Close the operator's side of a cabinet and carry its controls. Datum: the centre of the opening, which is 1,620 wide and 680 high. The bars round it are 40 mm wide, flush outside, with slots for M5 nuts along their middles. Three 40 mm square bars come out through the upper bar's face, centred 360 up at -660, 0 and +660. They carry a ledge 1,400 long and 110 deep, centred on the opening, whose front lip hangs down to the level of the bars' undersides.

Controls, as across / up, seen from inside the cabinet:
- 22 mm buttons: -755 / 300, 240, 195 and 150; and +755 / 300
- 16 mm socket: -660 / 150
- main switch: -660 / 240, with a 5 mm square spindle and four M4 screws on a 36 mm square

Backing plates behind the buttons are someone else's job. So is the M4 earth stud, which is welded to the inner face at -680 / 310 because the main switch carries 230 V. Glue drips are wiped off wet. Service staff must be able to take the whole side off from outside. One per machine, 100 a year.

To come off from outside it lies flat on the frame instead of sitting in the opening. It laps the bars by 32 mm all round, which makes it 1,684 x 744 mm. The screw line is 20 mm out, so about 9 mm of metal remains beyond the holes and the sheet still ends 8 mm inside the frame's outline.

Drips and wet wiping point to stainless steel 304. The frame backs every edge, so 1 mm is enough and no folds are needed. Laser cutting makes the outline and all the holes in one go, with no tool to pay for.

Six M5 screws along the top, six along the bottom and one at each end hold it, through 5.5 mm holes. Four of the top ones lie behind the ledge's lip and are turned from below with an angled hex key. The three bars pass through open notches 42 mm wide, 1 mm clear on each side, so the panel can be drawn forward and lowered off them. Buttons get 22.3 mm holes, the socket 16.2 mm, and the switch spindle 10 mm with four 4.5 mm holes round it.

CAD program (OpenSCAD, mm):

```openscad
// Operator panel, seen from inside the cabinet: x across and y up from the opening's centre, z = 0 on the outer face.
//
// The places in the constants are measured from the machine's corner and the floor; OPERATOR_FACE brings them to the opening's centre.

$fn = 96;

CLEAR_4 = 4.5;
CLEAR_5 = 5.5;
BAR = 40;
LENGTH = 1700;
BASE_Z = 100;
TABLE_Z = 860;
FLOOR_Z = BASE_Z + BAR;
LONG = LENGTH - 2 * BAR;
LEDGE_BEARERS = [190, LENGTH / 2, LENGTH - 190];
PANEL_T = 1;
PANEL_GAP = 1;
OPENING_H = TABLE_Z - BAR - FLOOR_Z;
PANEL_Z = FLOOR_Z + OPENING_H / 2;
PANEL_LAP = 32;  // the panel lies flat on the frame
BUTTON_Y = 95;  // beside the ledge, where nobody leans; a second stop button at the far end
BUTTON_HOLE = 22.3;
STOP_BUTTON = 780;
START_BUTTON = 720;
PAUSE_BUTTON = 675;
RESET_BUTTON = 630;
BUTTONS = [STOP_BUTTON, START_BUTTON, PAUSE_BUTTON, RESET_BUTTON];
SOCKET_AT = [190, 630];  // teach pendant
SOCKET_HOLE = 16.2;
SWITCH_AT = [190, 720];  // main switch
SWITCH_HOLE = 10;
SWITCH_PITCH = 36;

OPERATOR_FACE = [LENGTH / 2, PANEL_Z];

side = BAR / 2 + PANEL_GAP;

function panel_screws(width, pitch) =
    let (count = round((width - 120) / pitch) + 1)
    [for (k = [0 : count - 1]) round((width - 120) * (k / (count - 1) - 0.5))];

module oblong(width, height, radius) {
    offset(r = radius) offset(delta = -radius)
        square([width, height], center = true);
}

module pierce(d, points) {
    for (p = points) translate(p) circle(d = d);
}

// A flat panel's screws in the two rails, and those in the two posts.
module flat_panel_screws(opening) {
    pierce(CLEAR_5, [for (x = panel_screws(opening, 300), s = [-1, 1]) [x, s * (OPENING_H + BAR) / 2]]);
    pierce(CLEAR_5, [for (s = [-1, 1]) [s * (opening + BAR) / 2, 0]]);
}

module flat_panel(opening) {
    difference() {
        oblong(opening + 2 * PANEL_LAP, OPENING_H + 2 * PANEL_LAP, 5);
        flat_panel_screws(opening);
    }
}

linear_extrude(PANEL_T)
difference() {
    flat_panel(LONG);
    translate(-OPERATOR_FACE) {
        for (y = LEDGE_BEARERS)
            translate([y, TABLE_Z - BAR / 2]) oblong(2 * side, 2 * side, 2);
        pierce(BUTTON_HOLE, [for (z = BUTTONS) [BUTTON_Y, z]]);
        pierce(BUTTON_HOLE, [[LENGTH - BUTTON_Y, STOP_BUTTON]]);
        pierce(SOCKET_HOLE, [SOCKET_AT]);
        pierce(SWITCH_HOLE, [SWITCH_AT]);
        pierce(CLEAR_4, [for (i = [-1, 1], j = [-1, 1]) SWITCH_AT + [i, j] * SWITCH_PITCH / 2]);
    }
}
```
